A robot's forearm holds two small motors crosswise, one for each wrist drive. Each needs a mount that can slide to tension its belt. At 3,000 robots a year that makes 6,000.

Datum: the motor's axis, x along the forearm and the belt, y across the belt.
- The motor is 40 mm square and weighs 0.5 kg. It has a 30 mm pilot, 2 mm high, and four M3 threads on a 46 mm circle at 45°.
- It passes through a long opening in the forearm's wall, 43 mm high in y.
- Round that opening is a milled seat, 50 mm in x by 62 mm in y, with 8 mm corners. It has M3 threads at (±11, ±26).
- The underside of the belt runs 8.7 mm above the motor's flange. It pulls with up to 57 N.
- Adjustment: 2 mm each way.

A sealed cover closes over it all.

With metal only above and below the opening, the simplest mount is a rectangle that bridges it. It is laser cut from 2 mm mild steel, tumbled and zinc plated. The motor's pilot is also 2 mm high, so it is held over the plate's full thickness, and the screw heads stay below the belt.

The plate is 61 mm high in a 62 mm seat, which leaves 0.5 mm at each edge. The M3 screws have only 0.2 mm on each side in their slots, so it is they that keep the plate straight while it slides, to about 1°. In x it is 42 mm in 50, which allows the 2 mm of travel each way with room to spare. Its 6 mm corners clear the seat's 8 mm ones at both ends of that travel.

Four slots, 3.4 mm wide, run along x at the threads. At 26 mm from the middle their screws lie beside the belt and can be locked with it under tension. The shape is symmetrical, so it can't be fitted the wrong way round.

CAD program (build123d, mm):

```python
"""Wrist motor plate."""

from collections import namedtuple
from build123d import *

CLEARANCE = {2.5: 2.9, 3: 3.4, 4: 4.5, 5: 5.5, 6: 6.6, 8: 9}
Motor = namedtuple("Motor", "watts rated peak square frame brake encoder pilot pilot_h circle thread shaft plug wall shield overhang grams")
MOTOR_100 = Motor(100, 0.32, 1.11, 40, 40, 18, 22, 30, 2, 46, 3, 8, 10, 2, 5, 3.5, (100, 105, 66, 165, 40, 6))
SMALL_PLATE_T = 2
SLOT_TRAVEL = 4
SMALL_SLOTS = [(x, z) for x in (-11, 11) for z in (-26, 26)]


def motor_holes(motor, x=0):
    """Pilot and screw holes for a motor, as a sketch."""
    with BuildSketch() as holes:
        with Locations((x, 0)):
            Circle(motor.pilot / 2 + 0.15)
            with PolarLocations(motor.circle / 2, 4, start_angle=45):
                Circle(CLEARANCE[motor.thread] / 2)
    return holes.sketch


def mirrored(half):
    return half + [(x, -y) for x, y in half[::-1]]


corners = mirrored([(-21, -30.5), (21, -30.5)])
radius = 6
thickness = SMALL_PLATE_T
holes = motor_holes(MOTOR_100)
slots = SMALL_SLOTS
m = 3
turn = 0

with BuildPart() as plate:
    with BuildSketch() as outline:
        Polygon(*corners, align=None)
        fillet(outline.vertices(), radius)
        add(holes, mode=Mode.SUBTRACT)
        with Locations(*slots):
            SlotCenterToCenter(SLOT_TRAVEL, CLEARANCE[m], rotation=turn, mode=Mode.SUBTRACT)
    extrude(amount=thickness)

result = plate.part
```
